Please design the middle body of a 40 mm square servo motor. Datum: its front face, on the motor axis.

- Front flange: spigot 34.97 mm, 3.2 long. Rear shield, 52.5 mm behind: spigot 35.97 mm, 2.7 long. Both have 2.8 mm screw holes at (10, 17.5) and (-10, -17.5), and a 2.1 mm dowel hole, 3.1 deep, at (-17.5, -11).
- Wound stator: steel, 36.05 mm across, from 9.5 to 43.5 mm. Its end windings are 34.8 mm across and start at 4 mm. Keyways 2.1 mm wide run down its back, one at 225°, with their floor at 17.4 mm radius.
- M4 mounting screws with 7 mm heads pass outside at (-16.3, 16.3) and (16.3, -16.3), put in from the rear.

The stator must not turn under 0.95 N m, and its heat leaves through this part, which reaches 88 °C. Dust and splashes outside. 10,000 a year.

The section is the same all along, so I extrude it in 6063-T6, which also conducts the stator's heat well. Two corners are cut back to 12.5 mm from the axis, with a 3.5 mm inside radius, to clear the M4 heads. The wall is 2 mm at the sides and 1.1 mm behind those radii.

The bore is 36 mm from the rear and 35 mm for the first 9.5 mm, which makes a shoulder for the stator and still passes its end windings. Against 36.05 mm that is a shrink fit: at 160 °C the bore grows by 23e-6 x 36 x 140 = 0.12 mm. At 88 °C about half the grip remains, so a 1.98 mm hole through the full corner at 225° takes a pressed pin that reaches into the keyway.

Each end has two M2.5 threads, 7 mm deep, and a 1.98 mm hole that holds a 2 mm dowel tight.

CAD program (build123d, mm):

```python
"""Housing."""

import math
from build123d import *

FRAME = 40
HALF = FRAME / 2
CORNER_R = 3.5  # the two full corners
RELIEF, RELIEF_R, RELIEF_EDGE_R = 12.5, 3.5, 0.8  # the two corners that clear the mounting screws
FLANGE_T = 5.5
HOUSING_L = 52.5
HOUSING_Z = FLANGE_T
M25_DRILL = 2.05
BODY_SCREWS = [(10, 17.5), (-10, -17.5)]
BODY_TAP, BODY_DRILL = 7, 8.5
DOWEL_D = 2
DOWEL_FIT = 0.02
DOWEL_ROOM = 0.6
DOWEL_AT, DOWEL_L, DOWEL_OUT = (-17.5, -11), 6, 2.5
STATOR_PIN_ANGLE = 225
STATOR_PIN_Z = 46
STATOR_PIN_OUT = 0.5
FRONT_BORE = 35
STACK_Z = 15
STATOR_D = 36


def polar(radius, angle):
    return radius * math.cos(math.radians(angle)), radius * math.sin(math.radians(angle))


def slope(length, angle):
    return length * math.tan(math.radians(angle))


def outline(corners, plane=Plane.XY):
    """A sketch through corners (x, y) or (x, y, radius)."""
    with BuildSketch() as sketch:
        Polygon(*[corner[:2] for corner in corners], align=None)
        for x, y, radius in (corner for corner in corners if len(corner) == 3):
            fillet(sketch.vertices().sort_by_distance((x, y, 0))[0], radius)
    face = sketch.sketch.face()
    return plane * (face if face.normal_at().Z > 0 else -face)


def section(corners):
    """Half a section, as (radius, z), to revolve about z."""
    return outline(corners, Plane.XZ)


def half_turn(corners):
    """Completes an outline that repeats after half a turn."""
    return corners + [(-x, -y, *radius) for x, y, *radius in corners]


def drilled(diameter, depth, drill, drill_depth):
    """Half the section of a blind tapped hole that runs toward -z."""
    point = slope(drill / 2, 31)
    return section([(0, 0), (diameter / 2, 0), (diameter / 2, -depth), (drill / 2, -depth), (drill / 2, -drill_depth), (0, -drill_depth - point)])


def tapped_hole(diameter, depth, drill, drill_depth):
    with BuildPart() as hole:
        revolve(drilled(diameter, depth, drill, drill_depth), Axis.Z)
    return hole.part


def blind_hole(diameter, depth):
    """It runs toward -z and ends in the drill's point."""
    with BuildPart() as hole:
        revolve(section([(0, 0), (diameter / 2, 0), (diameter / 2, -depth), (0, -depth - slope(diameter / 2, 31))]), Axis.Z)
    return hole.part


FRAME_OUTLINE = half_turn([(HALF, HALF, CORNER_R), (-RELIEF, HALF, RELIEF_EDGE_R), (-RELIEF, RELIEF, RELIEF_R), (-HALF, RELIEF, RELIEF_EDGE_R)])
DOWEL_SEAT = (DOWEL_D - DOWEL_FIT, DOWEL_L - DOWEL_OUT + DOWEL_ROOM)
STATOR_STOP = STACK_Z - HOUSING_Z
HOUSING_BORE = [(STATOR_D / 2 + 0.2, HOUSING_L), (STATOR_D / 2, HOUSING_L - 0.5), (STATOR_D / 2, STATOR_STOP), (FRONT_BORE / 2, STATOR_STOP),
                (FRONT_BORE / 2, 0.5), (FRONT_BORE / 2 + 0.2, 0)]
STATOR_PIN = Plane(origin=(*polar(STATOR_D / 2 - STATOR_PIN_OUT, STATOR_PIN_ANGLE), STATOR_PIN_Z - HOUSING_Z), z_dir=(*polar(1, STATOR_PIN_ANGLE), 0))

hole, dowel_hole = tapped_hole(2.5, BODY_TAP, M25_DRILL, BODY_DRILL), blind_hole(*DOWEL_SEAT)
with BuildPart() as housing:
    extrude(outline(FRAME_OUTLINE), HOUSING_L)
    revolve(section([(0, HOUSING_L), *HOUSING_BORE, (0, 0)]), Axis.Z, mode=Mode.SUBTRACT)
    for end in (Location((0, 0, 0), (180, 0, 0)), Location((0, 0, HOUSING_L))):
        with Locations(*[Pos(place) * end for place in BODY_SCREWS]):
            add(hole, mode=Mode.SUBTRACT)
        with Locations(Pos(DOWEL_AT) * end):
            add(dowel_hole, mode=Mode.SUBTRACT)
    with BuildSketch(STATOR_PIN):
        Circle(DOWEL_SEAT[0] / 2)
    extrude(amount=HALF, mode=Mode.SUBTRACT)

result = housing.part
```
